This plate is the base of a small camera quadcopter and carries its four motors. 2,000 a year.

Datum: plate centre, underside; +y to the tail; mm.
- Motors at (±50.4, ±34.4), each on four M2 screws on a 9 circle, at 45° to the line from the centre. A shaft with a 3 wide clip ends 1.3 below each seat. Thrust 2.7 N upward each.
- M2 screws: posts (±12.3, -42.3) and (±12.3, 42.8); circuit board, 20 square; tail bracket (±6.6, 38.5); optional board (±18, 0) and (0, -18).
- A USB socket, 9 x 3.2, reaches into the plate at (0, 20.5). Board pads within x ±6, y ±10 are reached from below.
- Two 2 mm battery leads leave at the tail within the plate's thickness, in a lining 8.2 wide.
- A swaying lens filter hangs 3.4 above the underside near (0, -45); keep 1 clear.
- It must not conduct or shade antennas. Low cost comes before stiffness.

Low cost and no conduction point to phenolic laminate, routed from sheet in one piece. The battery leads set the thickness: 2 mm leads fit within 2.5 mm.

The rear arms are 7 mm wide. With 40 mm from motor to root, 2.7 N gives 108 N mm and about 15 MPa, which the sheet carries easily. It does flex, by an estimated 0.8 mm at the motor. Each front arm is tied to the nose by a slim strut, so a frontal knock is shared.

Each motor pad has a 4 mm hole that clears the shaft clip. Screw holes are 2.2 mm. A 13 x 22 mm window opens the board's pads, and one of 10.6 x 5 mm the USB socket. The tail notch is 8.4 mm wide for the lining. Under the filter the floor is cut 0.5 mm deep, which leaves about 1.4 mm of air.

The model, in FreeCAD:

```python
"""Bottom plate."""

from math import cos, radians, sin

import FreeCAD as App
import Part
from FreeCAD import Vector

M2_CLEAR = 2.2
BOTTOM_T = 2.5
STANDOFF_X, STANDOFF_FRONT, STANDOFF_REAR = 12.3, -42.3, 42.8
STANDOFFS = [(side * STANDOFF_X, y) for y in (STANDOFF_FRONT, STANDOFF_REAR) for side in (1, -1)]
DIAGONAL, ARM_ANGLE, ARM_W = 122, 34.3, 7
ARMS = [-ARM_ANGLE, 180 + ARM_ANGLE, 180 - ARM_ANGLE, ARM_ANGLE]  # front left, front right, rear right, rear left
MOTOR_PCD, CLIP_RELIEF = 9, 4  # the standard 9 mm motor pattern, 4 x M2
FEET = [(MOTOR_PCD / 2 * cos(radians(a)), MOTOR_PCD / 2 * sin(radians(a))) for a in (45, -45, 135, -135)]
PAD_ROOT = [(-6.6, ARM_W / 2, 1.3), (-5, 5.4, 1.8), (-2, 5.4, 2)]  # corners are (u, v, radius)
PAD_TIP = [(0, 4.6, 1.5), (2, 5.6, 2), (5.6, 5.6, 2), (9.3, 2.9, 2)]
PAD_NOSE = (10.6, 0, 3)
NOSE = [(4.3, -51, 1.5), (7.6, -48.4, 2), (14.1, -48.4, 1.3), (14.1, -45.9, 1.3)]
STRUT_END = (46.8, -39.1, 1.5)
WAIST_X, EAR_X, EAR_R = 16.2, 18, 2
WAIST = [(WAIST_X, 6.5, 2), (WAIST_X, EAR_R, 1.3), (EAR_X + EAR_R, EAR_R, 1.9)]
TAIL = [(15.1, 14.8, 2.5), (15.1, 20.6, 1.5), (14, 22.2, 1.5), (14, 34, 1.5), (15.1, 35.8, 1.5), (15.1, 45.5, 2.5), (4.2, 45.5, 1.5)]
LEAD_NOTCH = (4.2, 32, 2.5)  # the battery lead leaves through here, within the plate's thickness
STRUT_WINDOW = [(14.6, -14.2, 3), (40.8, -32.1, 1.5), (40.6, -36.4, 1.5), (14.9, -42.3, 3)]
USB_Y = 20.5
FLOOR_WINDOWS = [(5.6, -33, 8, 9), (-5.6, -33, 8, 9), (0, 0, 13, 22), (0, USB_Y, 10.6, 5)]  # x, y, width, length
FILTER_RECESS, FILTER_RECESS_DEPTH = (0, -45, 13, 6), 0.5  # keeps the floor 1 mm from the floating filter
STACK = 20  # the standard 20 x 20 board pattern
WHOOP_HOLES = [(EAR_X, 0), (-EAR_X, 0), (0, -EAR_X)]  # the 25.5 mm board pattern, set cornerwise; its fourth corner lies in the USB window
TAIL_SCREWS = [(6.6, 38.5), (-6.6, 38.5)]


def profile(corners, z=0):
    """A face through corners (x, y, radius), at height z."""
    points = [Vector(x, y, z) for x, y, r in corners]
    arcs = []
    for i, corner in enumerate(points):
        radius = corners[i][2]
        back = (points[i - 1] - corner).normalize()
        ahead = (points[(i + 1) % len(points)] - corner).normalize()
        half_angle = back.getAngle(ahead) / 2
        setback = radius * cos(half_angle) / sin(half_angle)
        middle = (back + ahead).normalize() * (radius / sin(half_angle) - radius)
        arcs.append((corner + back * setback, corner + middle, corner + ahead * setback))
    edges = []
    for i, (start, middle, end) in enumerate(arcs):
        previous_end = arcs[i - 1][2]
        if previous_end.distanceToPoint(start) > 1e-6:
            edges.append(Part.LineSegment(previous_end, start).toShape())
        edges.append(Part.Arc(start, middle, end).toShape())
    return Part.Face(Part.Wire(edges))


def rounded_rectangle(x, y, width, length, radius, z=0):
    signs = [(-1, -1), (1, -1), (1, 1), (-1, 1)]
    return profile([(x + i * width / 2, y + j * length / 2, radius) for i, j in signs], z)


def both_sides(half):
    return half + [(-x, y, r) for x, y, r in reversed(half)]


def across(corners):
    return [(u, -v, r) for u, v, r in corners]


def on_arm(angle, u, v):
    """The point (u, v) in the frame of the motor on the arm at that angle, at floor level."""
    return App.Rotation(Vector(0, 0, 1), angle).multVec(Vector(DIAGONAL / 2 + u, v, 0))


def arm_corners(angle, corners):
    points = [(on_arm(angle, u, v), r) for u, v, r in corners]
    return [(p.x, p.y, r) for p, r in points]


def square(pitch):
    return [(x * pitch / 2, y * pitch / 2) for y in (-1, 1) for x in (1, -1)]


tip = across(PAD_TIP) + [PAD_NOSE] + PAD_TIP[::-1]
front = arm_corners(-ARM_ANGLE, tip[1:] + PAD_ROOT[::-1])
rear = arm_corners(ARM_ANGLE, across(PAD_ROOT) + tip + PAD_ROOT[::-1])
half = NOSE + [STRUT_END] + front + [(x, -y, r) for x, y, r in WAIST] + WAIST[::-1] + rear + TAIL + [LEAD_NOTCH]
up = Vector(0, 0, BOTTOM_T)
plate = profile(both_sides(half)).extrude(up)

strut_window = profile(STRUT_WINDOW[::-1]).extrude(up)
cuts = [strut_window, strut_window.mirror(Vector(0, 0, 0), Vector(1, 0, 0))]
for x, y, width, length in FLOOR_WINDOWS:
    cuts.append(rounded_rectangle(x, y, width, length, 2).extrude(up))
for x, y in STANDOFFS + square(STACK) + WHOOP_HOLES + TAIL_SCREWS:
    cuts.append(Part.makeCylinder(M2_CLEAR / 2, BOTTOM_T, Vector(x, y, 0)))
for angle in ARMS:
    cuts.append(Part.makeCylinder(CLIP_RELIEF / 2, BOTTOM_T, on_arm(angle, 0, 0)))
    for u, v in FEET:
        cuts.append(Part.makeCylinder(M2_CLEAR / 2, BOTTOM_T, on_arm(angle, u, v)))
recess = rounded_rectangle(*FILTER_RECESS, 2, BOTTOM_T - FILTER_RECESS_DEPTH)
cuts.append(recess.extrude(Vector(0, 0, FILTER_RECESS_DEPTH)))

result = plate.cut(cuts)
Part.show(result)
```
